A bright ring parts the upper and lower body shells of a humanoid robot, locates both, and carries the stop button. Twenty a year, for indoor use.

Heights are from the top of the waist plate, positions from the body axis (x left, y rearward).
1. The plate takes M4 screws at (±92, −44) and (±92, 60).
2. Lower shell: rim 14 below, about 289 × 209 mm outside. Upper shell: rim 14 above, about 280 × 203. Both are 2.5 mm thick and oval, and each is split into a front and a rear half, 1 mm apart, which go on from front and rear.
3. Each shell has four M4 screws, one near each corner, 10 mm from its rim. They are undone at every service.
4. The upper shell, 1.3 kg, stands on the ring.
5. Stop button: 16 mm body, panel at most 3.5 mm, facing rearward at (35, 110), 58 up, through a 34 mm hole in the upper shell's rear half. It takes hard slaps and stays wired when the rear shell comes off.

Two slightly different ovals have to meet in one smooth ring. I print it in PA12 and paint it silver, since the curved spigots, lugs and button mount can then be a single piece.

The visible ring is about 10 mm thick. From it an 18 mm spigot enters each shell with 0.15 mm of play, so the shells centre themselves before any screw goes in. But over the spigot's 284 mm width a PA12 print may be out by 0.3%, or 0.4 mm a side: a large ring springs the open half shells about 0.3 mm a side wider, which their thin walls allow by hand, and a small one leaves up to 0.6 mm of play. The screws then draw each half onto the spigot. Over its 204 mm depth that moves a half by at most 0.3 + 0.15 = 0.45 mm, so the 1 mm gap between the halves is enough. Mask the spigots before painting, so that paint doesn't add to a large ring. Eight 5 mm holes take melted-in M4 brass inserts, because threads cut in nylon would wear out with repeated service.

Four inward lugs, 5 mm thick, reach the plate's screws.

The button sits on an upstand of the ring, not on the shell, so the rear shell lifts away without touching a wire. A 32 mm boss is hollowed from behind to leave a 2 mm panel, within the button's limit, and its rim stiffens that panel against slaps.

The part in build123d (millimetres):

```python
"""Waist band. The bright ring between the shells, with a spigot into each. An upstand carries the stop button, so the shell comes off without wires.
Heights here are from the floor: the top of the waist plate lies at 854."""

import math
from bisect import bisect
from functools import cache
from itertools import accumulate
from build123d import *

SPINE_Y = 15  # the upper shell is widest this far behind the body axis
SHELL_WALL = 2.5
BAND_Z0 = 840
BAND_Z1 = 868
BELL_R = 226


def centred(mid, *rows):
    """Rows of a skin that is symmetric about x = 0, from (z, half width, front, back, fullness)."""
    return tuple((z, -half, half, front, back, mid, n) for z, half, front, back, n in rows)


SKIRT = centred(0, *[(z, r, -r, r, 2) for z, r in ((60, BELL_R), (90, BELL_R), (118, BELL_R), (135, 220), (160, 204), (210, 172), (270, 138), (335, 112))],
                (400, 99, -96, 95, 2), (465, 97, -90, 88, 2), (550, 109, -90, 93, 2.1), (630, 131, -94, 104, 2.2), (700, 146, -99, 113, 2.3),
                (765, 152, -101, 117, 2.4), (815, 148, -99, 115, 2.4), (870, 140, -94, 110, 2.4))
BAND = centred(8, (812, 145, -97, 113, 2.4), (840, 143, -96, 112, 2.4), (868, 139, -93, 109, 2.4), (896, 137, -92, 107, 2.4))
TORSO = centred(SPINE_Y, (845, 142, -95, 111, 2.4), (890, 138, -93, 108, 2.4), (940, 130, -89, 101, 2.4), (995, 124, -87, 96.5, 2.4), (1045, 127, -91, 99, 2.5),
                (1095, 135, -94, 102.5, 2.7), (1125, 142, -92, 103.5, 2.8), (1155, 155, -85, 103, 2.8), (1190, 164, -73, 99, 2.7), (1222, 160, -60, 93, 2.6),
                (1246, 143, -51, 86, 2.4), (1261, 112, -45, 79, 2.2), (1272, 78, -41, 73, 2), (1280, 56, -39, 69, 2), (1288, 44, -36, 65, 2), (1300, 36, -31, 60, 2))
CLEAR = {3: 3.4, 4: 4.5, 5: 5.5, 6: 6.6, 8: 9}
THICK = 4
WAIST_Z = 850
TAB_ANGLES = (40, 140, 220, 320)
BAND_LUG_T = 5
STOP_AT, STOP_BOSS, STOP_BACK = (35, 110, 912), 32, 90  # in the small of the back
BAND_SCREWS = ((SKIRT, BAND_Z0 - 10), (TORSO, BAND_Z1 + 10))
ESTOP_D = 16  # threaded body in the hole
ESTOP_PANEL = 2  # thickness of the panel that holds the stop button
CUT = Mode.SUBTRACT
Y = Vector(0, 1, 0)
Z = Vector(0, 0, 1)
FAR = 2000


@cache
def stations(rows):
    """How far along the skin each row lies, from 0 to 1, and the rate at which its sizes change there."""
    steps = [math.hypot(b[0] - a[0], max(abs(v - u) for u, v in zip(a[1:5], b[1:5]))) for a, b in zip(rows, rows[1:])]
    steps = [h / sum(steps) for h in steps]
    rates = [[(v - u) / h for u, v in zip(a, b)] for a, b, h in zip(rows, rows[1:], steps)]
    inner = [[(p * k + q * h) / (h + k) if p * q else 0 for p, q in zip(a, b)] for a, b, h, k in zip(rates, rates[1:], steps, steps[1:])]
    return [0, *accumulate(steps)], [rates[0], *inner, rates[-1]]


def row_at(rows, s):
    run, slopes = stations(rows)
    k = min(max(bisect(run, s) - 1, 0), len(rows) - 2)
    h = run[k + 1] - run[k]
    t = (s - run[k]) / h
    return [(1 + 2 * t) * (1 - t) ** 2 * a + t * (1 - t) ** 2 * h * p + t * t * (3 - 2 * t) * b + t * t * (t - 1) * h * q
            for a, b, p, q in zip(rows[k], rows[k + 1], slopes[k], slopes[k + 1])]


def skin_point(rows, s, angle):
    z, x0, x1, y0, y1, mid, n = row_at(rows, s)
    c, d = math.cos(math.radians(angle)), math.sin(math.radians(angle))
    r = (abs(c) ** n + abs(d) ** n) ** (-1 / n)
    return Vector((x0 + x1) / 2 + (x1 - x0) / 2 * r * c, mid + (y1 - mid if d > 0 else mid - y0) * r * d, z)


def skin_normal(rows, s, angle):
    around = skin_point(rows, s, angle + 0.5) - skin_point(rows, s, angle - 0.5)
    return around.cross(skin_point(rows, s + 0.002, angle) - skin_point(rows, s - 0.002, angle)).normalized()


def station_at(rows, z):
    low, high = 0, 1
    for _ in range(30):
        s = (low + high) / 2
        low, high = (s, high) if row_at(rows, s)[0] < z else (low, s)
    return s


def on_skin(rows, z, angle):
    """The tangent plane at that height and angle round the skin: x level, y up the skin, z outward."""
    s = station_at(rows, z)
    normal = skin_normal(rows, s, angle)
    return Plane(skin_point(rows, s, angle), Z.cross(normal), normal)


def skin_rings(rows, inset, sections=48, around=32):
    """Rings of points on the skin, moved inward by inset."""
    for i in range(sections + 1):
        s, points = i / sections, []
        for k in range(around):
            angle = 360 * k / around
            step = skin_normal(rows, s, angle) * inset
            points.append(skin_point(rows, s, angle) - step)
        if i in (0, sections):
            level = sum(p.Z for p in points) / around
            points = [Vector(p.X, p.Y, level) for p in points]
        yield points


@cache
def body(rows, inset=0.0):
    """The smooth solid through the rows."""
    return Solid.make_loft([Wire([Edge.make_spline(ring, periodic=True, parameters=list(range(len(ring) + 1)))]) for ring in skin_rings(rows, inset)])


def block(x0, x1, y0, y1, z0, z1):
    return Solid.make_box(abs(x1 - x0), abs(y1 - y0), abs(z1 - z0), Plane((min(x0, x1), min(y0, y1), min(z0, z1))))


def rod(start, way, d, length):
    return Solid.make_cylinder(d / 2, length, Plane(start, z_dir=way))


def four(x, y, about=0):
    return [(i * x, about + k * y) for i in (1, -1) for k in (1, -1)]


BAND_SPOTS = [[on_skin(rows, z, a) for a in TAB_ANGLES] for rows, z in BAND_SCREWS]
BAND_LUGS = four(92, 52, 8)

slab = lambda z0, z1: block(-FAR, FAR, -FAR, FAR, z0, z1)
with BuildPart() as band:
    add(body(BAND) & slab(BAND_Z0 + 0.3, BAND_Z1 - 0.3))
    add(body(SKIRT, SHELL_WALL + 0.15) & slab(BAND_Z0 - 18, BAND_Z0 + 0.3))
    add(body(TORSO, SHELL_WALL + 0.15) & slab(BAND_Z1 - 0.3, BAND_Z1 + 18))
    with BuildPart(mode=CUT):
        add(body(BAND, 10))
        with BuildSketch(Plane.XY.offset(WAIST_Z + THICK)):
            for x, y in BAND_LUGS:
                SlotCenterPoint((x + math.copysign(30, x), y), (x, y), 16)
        extrude(amount=BAND_LUG_T, mode=CUT)
    add([rod((x, y, WAIST_Z), Z, CLEAR[4], 10) for x, y in BAND_LUGS], mode=CUT)
    (x, y, z), half = STOP_AT, STOP_BOSS / 2 + 5
    add(body(TORSO, SHELL_WALL + 0.6) & block(x - half, x + half, STOP_BACK, FAR, BAND_Z1, z + half))
    add(rod(STOP_AT, -Y, STOP_BOSS, y - STOP_BACK))
    add([rod((x, y - ESTOP_PANEL, z), -Y, STOP_BOSS - 4, y - STOP_BACK), rod(STOP_AT, -Y, ESTOP_D + 0.2, ESTOP_PANEL)], mode=CUT)
    add([rod(p.origin, -p.z_dir, 5, 16) for spots in BAND_SPOTS for p in spots], mode=CUT)

result = band.part
```
